This plate joins a router's gantry column to its guide rail, one each side, 120 a year. Datum: y from the beam's front face, rearward; z from the rail's line, up.

- Guide blocks on the inner face at y −150 and 190, z 0, each on a 4 mm pad that is welded on and then milled: four M6 each, 35 mm square.
- Column post, welded outside: y 45 to 145, z 45 to 320.
- Belt drive, outside: M8 at y −136 and −4, z −79 and −154. Its 99 mm pulley, centred at y −70, z −99, and the pulley's guard, 107 mm wide, pass through the plate and shift 3 mm up or down for setting.
- Buffer seats on the front edge (y −212) and rear edge (y 235): M6 at z −10 and −76.
- Chain bracket: M6 at y 160 and 220, z −150.
- Switch M12 × 1 at (100, −37), oil fitting M8 at (86, 0), earth M5 at (35, 25).

Worst load: 14 kN on a buffer, at z −43.

Everything meets in one plane, so a flat plate does the job: 15 mm S235, laser-cut, then drilled and tapped. The thickness comes from the edges, where M6 threads for the buffer seats keep 4.5 mm of steel on each side.

A notch 110 mm wide, open at the bottom and ending at z −45, lets the guard through with 1.5 mm at each side. Above it, 135 mm of plate remains. A 14 kN blow at z −43 acts 65 mm below the middle of that section, which gives 20 MPa in bending and 7 MPa in compression. The blow also tips the gantry, and that bends the section more. With the gantry's mass taken at the beam's mid-height, z 500, each guide block takes 14 × 543 / 340 = 22 kN, up or down. The front block's force acts 135 mm ahead of the notch's rear side and gives 66 MPa there. Even added up, these 93 MPa stay far below the 235 MPa at which S235 yields.

At z 90 the front edge steps back to the post, while the rear edge slopes in to it. The tongue ends at z 310, 10 mm short of the post's top. Corners have 8 mm radii. All face holes go right through, so the same piece serves both sides of the machine; the right one just leaves some holes empty.

The part in FreeCAD (millimetres):

```python
"""Column plate, drawn lying flat: x is the brief's y, y is its z, and the thickness runs from z = 0 to 15."""

import math
import FreeCAD as App
import Part
from FreeCAD import Vector


def spaced(pitch, count, middle=0):
    return [middle + pitch * (k - (count - 1) / 2) for k in range(count)]


def grid(xs, ys):
    return [(x, y) for x in xs for y in ys]


def square(across, along=None, middle=(0, 0)):
    return grid(spaced(across, 2, middle[0]), spaced(along or across, 2, middle[1]))


CLEAR = {5: 5.5, 6: 6.6, 8: 9, 10: 11, 16: 17.5}  # ISO 273, medium
PANEL_T = 2
STOP_Z = 657
BLOCK_HOLES = square(35)
Y_RAIL_Z = 700
BUFFER_SEAT_SCREWS = grid([0], spaced(66, 2))
SWITCH_D = 12
RACK_PITCH = 5
PINION_TEETH = 24
PINION_R = PINION_TEETH * RACK_PITCH / (2 * math.pi)
Y_RACK_Z = 620
DRIVE_SLOTS = grid((-20, 55), spaced(132, 2))
BEAM_TUBE = (150, 280, 5)
BEAM_Y = 2200
BEAM_Z = 1200
BEAM_LOW = BEAM_Z - BEAM_TUBE[1] / 2
COLUMN_T = 15
COLUMN_FRONT, COLUMN_REAR, COLUMN_LOW, COLUMN_STEP, COLUMN_NECK, POST_FRONT = -212, 235, -175, 45, 90, 45
Y_BLOCKS, Y_PINION, BELT_ROOM, Y_SWITCH = (-150, 190), -70, 110, (100, -37)
SEAT_T = 20
POST_TUBE = (160, 100, 5)
POST_DEEP, POST_L = POST_TUBE[1], BEAM_LOW - 2 * SEAT_T - Y_RAIL_Z - COLUMN_STEP
COLUMN_TEE = (86, 0)
COLUMN_LUG = (35, 25)
CHAIN_H = 35
CHAIN_R = 100
CHAIN_RISE = 2 * CHAIN_R + CHAIN_H
BRACKET_UP = 73
BRACKET_SCREW_XS = spaced(60, 2)
ARM_TOP = 240
Y_CHAIN_END = BEAM_Y + 190
COLUMN_SCREWS = [(y + u, v) for y in Y_BLOCKS for u, v in BLOCK_HOLES]
X = Vector(1, 0, 0)


def holes(points, z, d, depth):
    """Holes down from the height z."""
    return [Part.makeCylinder(d / 2, depth, Vector(x, y, z), Vector(0, 0, -1)) for x, y in points]


def side_holes(points, way, d, depth):
    """Holes from each point along that way."""
    return [Part.makeCylinder(d / 2, depth, Vector(*p), way) for p in points]


def outline(points):
    return Part.Face(Part.makePolygon([Vector(x, y, 0) for x, y in [*points, points[0]]]))


notch, top = spaced(BELT_ROOM, 2, Y_PINION), COLUMN_STEP + POST_L - SEAT_T / 2
corners = [(COLUMN_FRONT, COLUMN_NECK), (COLUMN_FRONT, -85), (notch[0] - 36, COLUMN_LOW), (notch[0], COLUMN_LOW), (notch[0], -COLUMN_STEP),
           (notch[1], -COLUMN_STEP), (notch[1], COLUMN_LOW), (COLUMN_REAR, COLUMN_LOW), (COLUMN_REAR, COLUMN_STEP),
           (POST_FRONT + POST_DEEP, top), (POST_FRONT, top), (POST_FRONT, COLUMN_NECK)]
plate = outline(corners).extrude(Vector(0, 0, COLUMN_T))
plate = plate.makeFillet(8, [e for e in plate.Edges if e.BoundBox.ZLength > COLUMN_T / 2])

cutters = holes(COLUMN_SCREWS, COLUMN_T, CLEAR[6], COLUMN_T)
cutters += holes([(Y_PINION + y, Y_RACK_Z - PINION_R - Y_RAIL_Z - x) for x, y in DRIVE_SLOTS], COLUMN_T, 8, COLUMN_T)
cutters += holes([(Y_CHAIN_END - BEAM_Y + y, ARM_TOP + PANEL_T + CHAIN_RISE + BRACKET_UP - Y_RAIL_Z) for y in BRACKET_SCREW_XS], COLUMN_T, 6, COLUMN_T)
for point, d in ((Y_SWITCH, SWITCH_D), (COLUMN_TEE, 8), (COLUMN_LUG, 5)):
    cutters += holes([point], COLUMN_T, d, COLUMN_T)
for edge, way in ((COLUMN_FRONT, X), (COLUMN_REAR, -X)):
    cutters += side_holes([(edge, STOP_Z - Y_RAIL_Z + z, COLUMN_T / 2) for _, z in BUFFER_SEAT_SCREWS], way, 6, 19)

result = plate.cut(cutters)
Part.show(result)
```
